This is the deck of a small motor toy, and everything else hangs on it. Measure from the drive shaft's middle, with y to the tail; the underside lies 13.1 mm above the shaft. It takes M3 screws at y = −0.5 on the centre line (the head, whose foot is 16 mm wide), at y = 14, 29.5 mm apart (motor clamp, 37 × 14 mm over its ears), and at y = 60.5, 15 mm apart (cell holder, 58 × 32 mm, centred there). Two upright axle supports of 3 mm sheet stand at x = ±19, slide in from behind and stop at y = 62. A rocker switch needs a cut-out of 13.8 × 8.5 mm, long side fore and aft, in a panel of up to 3 mm, centred 21.75 mm to the right at y = 48.

Turning legs pass 20.5 mm from the centre line as far back as y = 26, and the rear wheels start at 32.5 mm. The whole toy weighs 1.2 N. We need 200 a year.

All the interfaces lie in one plane and the load is tiny, so a flat plate does it: 3 mm MDF, laser-cut, which is also the thickest panel the switch snaps into. It is 100 mm long.

The width follows the neighbours. At the motor it is 37 mm, as wide as the clamp's ears. That leaves 2 mm to the passing legs and 2 mm of sheet outside the clamp's holes. Behind them it widens to 58 mm, so that about 2.6 mm of MDF remains at the narrowest place beside the switch's cut-out, and 3.5 mm stays free to the rear wheels. The tail narrows to the holder's 32 mm and ends 3.5 mm behind it.

The support slots are 3.2 mm wide for 3 mm sheet. They run 6 mm forward from the hip's rear edge and end at y = 62, so each support slides in from behind and stops by itself. The screw holes are 3.4 mm, which takes up small errors between the pieces.

CAD program (CadQuery, mm):

```python
"""Chassis. x runs to the left and y to the tail, both from the drive shaft's middle; z = 0 is the underside, 13.1 mm above the shaft."""

from math import hypot
import cadquery as cq

SHEET = 3  # MDF
M3_HOLE = 3.4
NOSE_Y, NOSE_W = -7, 16
THORAX_Y, THORAX_W, THORAX_R = 8, 37, 5
WAIST_Y = 32
HIP_Y, HIP_W = 40, 58  # wide enough for the switch
HIP_END_Y = 68
TAIL_Y, TAIL_W = 93, 32
CHASSIS_R, CHASSIS_INNER_R, TAIL_R = 3, 1.5, 8
AXLE_Y = 62
SUPPORT_X = 19  # middle of the sheet
SUPPORT_W = 12
LAP_PLAY = 0.2  # halving joint of support and chassis
CLAMP_Y = 14
CLAMP_SCREW_PITCH = 29.5
HEAD_SCREW_Y = -0.5
HOLDER_Y = 60.5
HOLDER_W = 32
CELL_PITCH = 15
SWITCH_L = 15
SWITCH_W = 10.5
SWITCH_CUT_L, SWITCH_CUT_W = 13.8, 8.5  # the KCD11's cut-out in a panel of 3
SWITCH_X = -(HOLDER_W + SWITCH_W) / 2 - 0.5  # beside the holder
SWITCH_Y = AXLE_Y - (SUPPORT_W + SWITCH_L) / 2 - 0.5  # ahead of the support

half = [(NOSE_W / 2, NOSE_Y), (NOSE_W / 2, THORAX_Y), (THORAX_W / 2, THORAX_Y), (THORAX_W / 2, WAIST_Y), (HIP_W / 2, HIP_Y),
        (HIP_W / 2, HIP_END_Y), (TAIL_W / 2, HIP_END_Y), (TAIL_W / 2, TAIL_Y)]
rounds = [CHASSIS_R, CHASSIS_INNER_R, THORAX_R, CHASSIS_R, THORAX_R, CHASSIS_R, 0, TAIL_R]

chassis = cq.Workplane("XY").polyline(half + [(-x, y) for x, y in reversed(half)]).close().extrude(SHEET)
for (x, y), radius in zip(half, rounds):
    if radius:
        chassis = (
            chassis.edges("|Z")
            .filter(lambda e: hypot(abs(e.Center().x) - x, e.Center().y - y) < 0.01)
            .fillet(radius)
        )

screws = [(0, HEAD_SCREW_Y)]
for y, pitch in ((CLAMP_Y, CLAMP_SCREW_PITCH), (HOLDER_Y, CELL_PITCH)):
    screws += [(pitch / 2, y), (-pitch / 2, y)]

result = (
    chassis
    .pushPoints([(SUPPORT_X, AXLE_Y), (-SUPPORT_X, AXLE_Y)])  # slots for the supports
    .rect(SHEET + LAP_PLAY, SUPPORT_W, centered=(True, False))
    .cutBlind(SHEET)
    .pushPoints([(SWITCH_X, SWITCH_Y)])
    .rect(SWITCH_CUT_W, SWITCH_CUT_L)
    .cutBlind(SHEET)
    .pushPoints(screws)
    .circle(M3_HOLE / 2)
    .cutBlind(SHEET)
)
```
